A toy donkey's head is made of two flat wooden sides, 2.5 mm thick, whose inner faces stand 45 mm apart. We need the piece that ties them together at the eyes. Each side has a level slot there, 12.2 mm long and 2.7 mm wide, with its ends arched out by another 0.5 mm; the two slots face each other squarely. The piece must set the 45 mm, keep the sides from springing apart, and carry the whole toy, 1.1 N, when a child lifts it by the head. A ten-year-old fits it with a screwdriver and may take it out again. Indoor use, 20,000 a year.

Both sides are flat and already slotted, so a flat cross plate does the job: 2.5 mm plywood, cut by laser without a tool. Its body is 20 mm wide and exactly 45 mm long, and its shoulders set the gap.

At each end a 12 mm tab enters the slot. It is 2.2 mm high, so it stays 0.3 mm below the outer face and a screw head bears on the side, not on the tab. Corners chamfered by 0.6 mm help it in.

To hold the sides on, each tab is slit along its middle, 1.8 mm wide and 7.5 mm deep. A 2.3 × 7 mm tapping screw driven in from outside cuts into both walls of the slit and ends 0.8 mm short of its bottom. That saves a nut or a bracket, and each prong beside the slit is still 5.1 mm wide. The load of 1.1 N is small for these sections.

CAD program (FreeCAD, mm):

```python
"""Head plate."""

import FreeCAD as App
import Part
from FreeCAD import Vector

PLY = 2.5
GAP = 45  # between the body sides
TAB_HEIGHT = 2.2  # under flush in a thin sheet too, so that the screw heads bear on the side
FORK_TAB = 12
PILOT = 1.8
SLIT_DEPTH = 7.5
TAB_LEAD_IN = 0.6
HEAD_WIDTH = 20


def tabs(width, height=TAB_HEIGHT):
    """The strip along a cross plate whose ends stand in the body sides."""
    x = width / 2
    y = GAP / 2 + height
    c = TAB_LEAD_IN
    z = -PLY / 2
    points = [
        Vector(x - c, -y, z),
        Vector(x, -y + c, z),
        Vector(x, y - c, z),
        Vector(x - c, y, z),
        Vector(-x + c, y, z),
        Vector(-x, y - c, z),
        Vector(-x, -y + c, z),
        Vector(-x + c, -y, z),
    ]
    outline = Part.makePolygon(points + points[:1])
    return Part.Face(outline).extrude(Vector(0, 0, PLY))


width = HEAD_WIDTH

strip = tabs(FORK_TAB)
plate = Part.makeBox(width, GAP, PLY, Vector(-width / 2, -GAP / 2, -PLY / 2))
plate = plate.fuse(strip).removeSplitter()

# slit with a round bottom, open at the end of the tab
r = PILOT / 2
end = GAP / 2 + TAB_HEIGHT
bottom = end - SLIT_DEPTH
z = -PLY / 2 - 1
a = Vector(-r, end + 1, z)
b = Vector(-r, bottom + r, z)
c = Vector(r, bottom + r, z)
d = Vector(r, end + 1, z)
outline = Part.Wire([
    Part.LineSegment(a, b).toShape(),
    Part.Arc(b, Vector(0, bottom, z), c).toShape(),
    Part.LineSegment(c, d).toShape(),
    Part.LineSegment(d, a).toShape(),
])
slit = Part.Face(outline).extrude(Vector(0, 0, PLY + 2))
plate = plate.cut(slit)
plate = plate.cut(slit.rotated(Vector(0, 0, 0), Vector(0, 0, 1), 180))

result = plate
Part.show(result)
```
